This box holds the dust bag of an emptying station, with the 230 V suction motor on its end. Datum: x from the motor's axis (forward), y from the station's middle, z from the floor.
- Bag: 102 x 189 x 150 mm, put in from above. Inlet pipe 36 mm through the front wall at y 50, z 165.
- Motor housing: axis along y at z 128, mouth at y −38, screws at ±45 mm each way. Inside it a rubber ring, 54 to 106 mm across, has its face at y −38.3.
- Filter: 76 x 76 x 5 mm before the motor, lifted out for washing. No finger may then reach the impeller.
- Supports: tops at z 49, x ±41.5, y 2 and 146.
- Top frame: underside z 212.5, screws at (−7.5, 184), (26.5, 184), (66.5, −12), (66.5, 100). Two magnet bosses, 10.7 mm across, hang 2.5 mm below it at (−26.5, 186) and (45.5, 186). A lid seals on the rim there; two ribs under it, from y −5 to 161, reach 2.5 mm into the box, 0.3 mm from its long walls at the rim.
- Room: x −77 to 96, below z 110 only to 77; a dirt channel, x above 59.5, slants up from y ±36 at z 37 to y 28 to 72 at z 165, and ends at z 187. It is cemented to the front wall along two lands.
- Suction: 18 kPa.
- 40,000 a year.

Suction presses on the long walls with about 0.018 x 206 x 155 = 575 N, so stiffness decides the shape. The box carries a mains motor, hence flame-retardant ABS.

Walls are 3 mm. A plain one would bow about 12 mm, so the rear wall has upright ribs 10.5 mm deep, at most 35 mm apart. Each takes about 17 MPa and bows under 2 mm. The front wall has ribs beside the dirt channel, which is cemented on and stiffens the wall between them. A wide flange stiffens the rim under the lid's seal, but can't hold it alone: on the rear wall its 14 x 3 mm would bow about 21 mm under half the load, 287 N. The lid's two ribs prop the rim from inside.

On the end wall a 65 mm round collar presses 0.7 mm into the motor's rubber ring and seals it. Air passes through twelve curved slots, 5 mm wide, too narrow for a finger. Rails in front of them hold the filter, which slides out upward.

The box is cored from above. Three side cores form the ribs on both long sides, the inlet, and the motor's seat with its slots.

CAD program (CadQuery, mm):

```python
"""Bag chamber. Holds the bag against 18 kPa, and carries the motor on its end wall.
The motor's axis, from which the brief measures x, lies at x = -272.5 here; y and z are the brief's."""

import math
import cadquery as cq

DRAFT = 0.6
SLOPE = math.tan(math.radians(DRAFT))
WALL = 2
CORNER_R = WALL / 2
LARGE = {"boss": 6.4, "pilot": 2.3}  # for 2.9 thread-forming screws
STATION_X = -263
STATION_DRAFT = 0.52
CATCHES = ((STATION_X - 36, 186), (STATION_X + 36, 186))
CHAMBER_X, CHAMBER_Y, CHAMBER_Z, CHAMBER_WALL = (-331, -214), (-29, 177), (57, 212.5), 3
CHAMBER_MID, CHAMBER_R = sum(CHAMBER_X) / 2, CHAMBER_WALL / 2
BAG_INLET = (50, 165)
VACUUM_Z = 128
SHROUD_EAR = 45
INTAKE_SLOTS, INTAKE_SLOT_W = (8, 15, 22), 5  # inner radii and width of the slots before the vacuum motor
RIB_FOOT = CHAMBER_Z[0] + 5
REAR_RIBS, FRONT_RIBS, RIB_DEPTH = (5, 40, 75, 110, 145), ((0, 130), (90, RIB_FOOT), (120, RIB_FOOT), (150, RIB_FOOT)), 10.5  # y, or y and lower end
MOTOR_FILTER_W = 76
CHAMBER_FEET = ((-314, 2), (-231, 2), (-314, 146), (-231, 146))
FRAME_SCREWS = ((-280, 184), (-246, 184), (-206, -12), (-206, 100))
SIDES = (1, -1)
SIDE = "XZ"  # sketches seen from the right; heights run toward -y
FRONT = "YZ"  # sketches seen from the front; heights run toward +x


def polar(r, angle):
    return r * math.cos(math.radians(angle)), r * math.sin(math.radians(angle))


def rect(x0, x1, y0, y1, r=0):
    sketch = cq.Sketch().rect(abs(x1 - x0), abs(y1 - y0))
    if r:
        sketch = sketch.vertices().fillet(r).reset()
    return sketch.moved(cq.Location(cq.Vector((x0 + x1) / 2, (y0 + y1) / 2, 0)))


def pins(points, d, z0, z1, draft=DRAFT, on="XY"):
    """Round posts or core pins, d across at z0."""
    depth = abs(z1 - z0)
    tip = d / 2 - depth * math.tan(math.radians(draft))
    pin = cq.Solid.makeCone(d / 2, tip, depth, cq.Vector(0, 0, 0), cq.Vector(0, 0, z1 - z0))
    return cq.Workplane(on).workplane(offset=z0).pushPoints(points).eachpoint(lambda loc: pin.moved(loc), True)


def bosses(body, points, root, tip, floor=0.6, on="XY"):
    """Screw bosses, cored from the tip to floor past the root."""
    posts = pins(points, LARGE["boss"] + 2 * SLOPE * abs(tip - root), root, tip, on=on)
    cores = pins(points, LARGE["pilot"], tip, root - math.copysign(floor, tip - root), draft=0.52, on=on)
    return body.union(posts).cut(cores)


SHROUD_SCREWS = [(CHAMBER_MID + a * SHROUD_EAR, VACUUM_Z + b * SHROUD_EAR) for a in SIDES for b in SIDES]


def chamber_outline(by=0):
    return rect(CHAMBER_X[0] + by, CHAMBER_X[1] - by, CHAMBER_Y[0] + by, CHAMBER_Y[1] - by, 8 - by)


def chamber_body(by=0):
    floor = CHAMBER_Z[0] + by
    return (
        cq.Workplane("XY", origin=(0, 0, CHAMBER_Z[1]))
        .placeSketch(chamber_outline(by))
        .extrude(floor - CHAMBER_Z[1], taper=STATION_DRAFT)
        .faces("<Z")
        .edges()
        .fillet(CHAMBER_R + CHAMBER_WALL - by)
    )


def chamber_windows():
    """A grille that keeps fingers from the motor while its filter is out."""
    outside, inside = 0.4 - CHAMBER_Y[0], -4.6 - CHAMBER_Y[0]
    centre = [(CHAMBER_MID, VACUUM_Z)]
    rings = cq.Workplane(SIDE)
    for r in INTAKE_SLOTS:
        core = pins(centre, 2 * r, outside, inside, -DRAFT, SIDE)
        rings = rings.union(pins(centre, 2 * (r + INTAKE_SLOT_W), outside, inside, DRAFT, SIDE).cut(core))
    # four wedges, with the spokes of the grille between them
    wedges = cq.Workplane(SIDE, origin=(CHAMBER_MID, -outside, VACUUM_Z))
    for k in range(4):
        start, end = 90 * k + 7, 90 * k + 83
        wedges = wedges.polyline([polar(4, start), polar(60, start), polar(60, end), polar(4, end)]).close()
    return wedges.extrude(inside - outside, taper=DRAFT).intersect(rings)


(x0, x1), (y0, y1), (z0, z1) = CHAMBER_X, CHAMBER_Y, CHAMBER_Z
hub = (CHAMBER_MID, VACUUM_Z)

flange = (
    cq.Workplane("XY", origin=(0, 0, z1))
    .placeSketch(rect(x0 - 11, x1 + 14, y0 - 4.5, y1 + 12, 24))
    .extrude(-CHAMBER_WALL)
)
under_flange = cq.selectors.BoxSelector(
    (x0 - 1, y0 - 1, z1 - CHAMBER_WALL - 0.5), (x1 + 1, y1 + 1, z1 - CHAMBER_WALL + 0.5), boundingbox=True
)
chamber = chamber_body().union(flange).edges(under_flange).fillet(CORNER_R)

# ribs on the long walls, drawn by the slides
ribs = [(-1, x0, y, RIB_FOOT) for y in REAR_RIBS] + [(1, x1, y, low) for y, low in FRONT_RIBS]
for way, x, y, low in ribs:
    chamber = chamber.union(
        cq.Workplane(FRONT, origin=(x - way * 2, 0, 0))
        .placeSketch(rect(y - 1.2, y + 1.2, low, z1 - 1))
        .extrude(way * (RIB_DEPTH + 2), taper=DRAFT)
    )
# the upright edges where the ribs meet the walls
chamber = (
    chamber.edges()
    .filter(
        lambda edge: edge.BoundingBox().zlen > 50
        and x0 - 1 < edge.Center().x < x1 + 1
        and y0 + 20 < edge.Center().y < y1 - 20
    )
    .fillet(CHAMBER_R)
)

chamber = chamber.cut(
    cq.Workplane("XY", origin=(0, 4.5, z1))
    .pushPoints(CATCHES)
    .slot2D(9 + 2 * 5.7, 2 * 5.7, 90)
    .extrude(-CHAMBER_WALL)
)
chamber = chamber.union(pins(FRAME_SCREWS, LARGE["boss"], z1 - CHAMBER_WALL, z1 - 10))
chamber = chamber.cut(pins(FRAME_SCREWS, LARGE["pilot"], z1, z1 - 10))

# the motor's seat on the end wall
hub_foot = cq.selectors.BoxSelector(
    (hub[0] - 34, y0 - 1, hub[1] - 34), (hub[0] + 34, y0 + 2, hub[1] + 34), boundingbox=True
)
chamber = chamber.union(pins([hub], 65, -y0 - 2, -y0 + 10, on=SIDE)).edges(hub_foot).fillet(CHAMBER_R)
seat = pins([hub], 60.4, -y0 + 10, -y0 - 0.6, on=SIDE).faces(">Y").edges().fillet(CORNER_R)
chamber = chamber.cut(seat)
chamber = bosses(chamber, SHROUD_SCREWS, -y0 - 1.6, -y0 + 9, floor=0, on=SIDE)

chamber = chamber.cut(chamber_body(CHAMBER_WALL)).cut(chamber_windows())
chamber = chamber.cut(cq.Workplane(FRONT, origin=(x1 + 1, *BAG_INLET)).circle(36.1 / 2).extrude(-5))
chamber = bosses(chamber, CHAMBER_FEET, z0, z0 - 8)

# rails and ledges for the motor's filter
for s in SIDES:
    edge, wall, half = CHAMBER_MID + s * (MOTOR_FILTER_W / 2 - 0.3), y0 + 2, MOTOR_FILTER_W / 2
    profile = ((0, -0.6), (3.4, -0.6), (3.4, 9.6), (-5, 9.6), (-5, 6.2), (0, 6.2))
    rail = (
        cq.Workplane("XY", origin=(0, 0, z0 + CHAMBER_WALL))
        .polyline([(edge + s * out, wall + deep) for out, deep in profile])
        .close()
        .extrude(VACUUM_Z + half - z0 - CHAMBER_WALL, taper=STATION_DRAFT)
        .intersect(chamber_body(1))
    )
    ledge = (
        cq.Workplane("XY", origin=(0, 0, z0 + CHAMBER_WALL))
        .placeSketch(rect(CHAMBER_MID + s * 14, CHAMBER_MID + s * 16.4, wall, wall + 7))
        .extrude(VACUUM_Z - half - z0 - CHAMBER_WALL, taper=STATION_DRAFT)
    )
    chamber = chamber.union(rail).union(ledge)

result = chamber
```
